A mower's blade bar has to be fixed to its spindle, and this hub does it. Zero is the underside of the bar.

The bar is 8 mm thick, with a 40.2 mm centre hole and four 11 mm holes on a 62 mm circle for M10 x 20 screws from below. The spindle is 25 mm, with a key 8 x 7 x 22 that stands 3 mm proud. At 26.5 up lies a sealed bearing; only its inner ring, 33.6 mm outside, may be touched, and the seal round it lies 0.3 mm deeper. A screw and plate under the spindle's end press the hub up against that ring.

Torque reaches 80 N m, where the clutch slips. A lost blade leaves 4.9 kN pulling sideways on the bar. Grass and water all round. 300 a year.

Three diameters follow from the three neighbours. A 40 mm pilot, 8 mm long, centres the bar and takes the side pull, so the screws needn't. Above it an 84 mm flange, 14 mm thick, gives the four M10 screws 12 mm of thread after the bar. On top a 35 mm nose reaches up to 26.5 and bears on the bearing's inner ring. It overhangs the ring by 0.7 mm, over the sunken seal, and touches nothing else.

The 25 mm bore has a keyway 3.3 mm deep, broached right through. At 80 N m the key carries 6.4 kN on 14 x 3 mm of flat flank, or 152 MPa. Soft steel would have little left for shocks, so the hub is C45.

It is turned in two set-ups, drilled and tapped in a jig, broached, then zinc plated. The pilot's lower end and the flange have 0.5 mm chamfers, and the bore has lead-ins.

The part in OpenSCAD (millimetres):

```openscad
// Cutter hub.

$fn = 192;

LEVER = 8;  // thickness of the blade bar, and so the pilot's length
KEY_W = 8;
KEY_WAY = 3.3;
SHAFT = 25;
PILOT = 40;
CUT_Z = 105;
HOUSING_Z = 136;
RING_NOSE = 35;
BLADE_T = 4;
CARRIER_Z = CUT_Z + BLADE_T + 0.5;
CARRIER_PCD = 62;
CUTTER_FLANGE_D = 84;
CUTTER_FLANGE_T = 14;

hub_length = HOUSING_Z - CARRIER_Z;
chamfer = 0.5;
eps = 0.01;

module bolt_circle(d, count, start = 0) {
    for (k = [0 : count - 1])
        rotate([0, 0, start + 360 * k / count])
            translate([d / 2, 0, 0])
                children();
}

// What a bore with lead-ins and its keyway toward +x takes away, from z = 0 upward.
module keyed_bore(d, length, width = KEY_W, way = KEY_WAY) {
    rotate_extrude()
        polygon([
            [0, -eps],
            [d / 2 + 0.5 + eps, -eps],
            [d / 2, 0.5],
            [d / 2, length - 0.5],
            [d / 2 + 0.5 + eps, length + eps],
            [0, length + eps]
        ]);
    translate([0, -width / 2, -eps])
        cube([d / 2 + way, width, length + 2 * eps]);
}

// Pilot, flange and ring nose in one turned profile.
module hub_body() {
    flange_top = LEVER + CUTTER_FLANGE_T;
    flange_r = CUTTER_FLANGE_D / 2;
    rotate_extrude()
        polygon([
            [0, 0],
            [PILOT / 2 - chamfer, 0],
            [PILOT / 2, chamfer],
            [PILOT / 2, LEVER],
            [flange_r - chamfer, LEVER],
            [flange_r, LEVER + chamfer],
            [flange_r, flange_top - chamfer],
            [flange_r - chamfer, flange_top],
            [RING_NOSE / 2, flange_top],
            [RING_NOSE / 2, hub_length],
            [0, hub_length]
        ]);
}

difference() {
    hub_body();
    keyed_bore(SHAFT, hub_length);
    bolt_circle(CARRIER_PCD, 4, 45)
        translate([0, 0, LEVER - 1])
            cylinder(d = 10, h = CUTTER_FLANGE_T + 2);
}
```
